- Runs on the inside of a steel link track and carries part of a machine that weighs 405 kg with its payload. Two wheels share each axle.
- Datum: the outer side face of the bearing's inner ring, against which the wheel is clamped. That ring is 28.6 in outside diameter; the seal round it must not be touched.
- Axle end: 19.96 in diameter, 19 long from the datum. An M10 bolt with a 28 mm washer clamps the wheel.
- Track: its inner face runs 52 from the axis. Guide horns pass 5.5 inboard of the datum, and the wheel should meet them before the track has shifted 2 sideways.
- The track's edge is 33 outboard of the datum; stay inside it, bolt included.
- Load 4.5 kN on a stone; 144 rpm; mud.
- 3,000 a year, and mass counts.

A solid steel disc of 104 x 30 weighs 2.0 kg, or 40 kg for a machine's twenty. A dished casting weighs about 0.6 kg, and 3,000 a year pays for a pattern. Ductile iron takes the blows from stones better than grey iron.

The rim is 30 wide and starts 4 inboard of the bearing face, 1.5 from the horns. It is 4 thick at its edges and thickens inward with 3 degrees of draft. A 4.5 web joins it to the hub, with rounds of 6 in front and 3 behind.

The boss at the back is 27 across, so it bears on the inner ring and clears the seal. The hub is 20 long, 1 more than the axle end, so the washer clamps the wheel and not the axle.

Only the bore, the end faces of hub and rim, and the tread are turned. The bore is cast solid.

The part in build123d (millimetres):

```python
"""Roller wheel."""

import math
from build123d import *

LEAD_IN = 0.5
ROLLER_D, ROLLER_W, ROLLER_IN = 104, 30, 38  # ROLLER_IN: inner rim face from the track's middle
RIM_T, WEB_T, WEB_Z, DISH_R, WHEEL_DRAFT, TREAD_R = 4, 4.5, 4, 6, 3, 2
WHEEL_HUB_D, WHEEL_HUB_L, WHEEL_BOSS_D = 36, 20, 27
BEARING_D = 20
HOUSING_L = 84
UP = (Align.CENTER, Align.CENTER, Align.MIN)
RIM_Z = ROLLER_IN - HOUSING_L / 2  # the rim's inner face, from the face that bears on the inner ring


def wheel_profile(stock=0.0):
    """Half section of a roller wheel; stock lies on the faces that are turned."""
    slope, rim = math.tan(math.radians(WHEEL_DRAFT)), ROLLER_D / 2 - RIM_T
    back, front, web = RIM_Z - stock, RIM_Z + ROLLER_W + stock, WEB_Z + WEB_T
    outer, hub, boss = ROLLER_D / 2 + stock, WHEEL_HUB_D / 2, WHEEL_BOSS_D / 2
    with BuildSketch(Plane.XZ) as half:
        with BuildLine():
            Polyline(
                (0, -stock), (boss - stock * slope, -stock), (boss + WEB_Z * slope, WEB_Z),
                (rim - (WEB_Z - RIM_Z) * slope, WEB_Z), (rim + stock * slope, back), (outer, back), (outer + stock / 2, WEB_Z), (outer, front),
                (rim + stock * slope, front), (rim - (front - stock - web) * slope, web), (hub + (WHEEL_HUB_L - web) * slope, web),
                (hub - stock * slope, WHEEL_HUB_L + stock), (0, WHEEL_HUB_L + stock), close=True,
            )
        make_face()
        fillet([v for v in half.vertices() if abs(v.Y - web) < 0.01], DISH_R)
        fillet([v for v in half.vertices() if abs(v.Y - WEB_Z) < 0.01 and v.X < rim], DISH_R / 2)
    return half.sketch


with BuildPart() as wheel:
    revolve(wheel_profile(), axis=Axis.Z)
    Cylinder(BEARING_D / 2, WHEEL_HUB_L, align=UP, mode=Mode.SUBTRACT)
    rounds = wheel.edges().filter_by(GeomType.CIRCLE)
    fillet([e for e in rounds if e.is_closed and abs(e.radius - ROLLER_D / 2) < 0.01], TREAD_R)
    chamfer([e for e in wheel.edges().filter_by(GeomType.CIRCLE) if abs(e.radius - BEARING_D / 2) < 0.01], LEAD_IN)

result = wheel.part
```
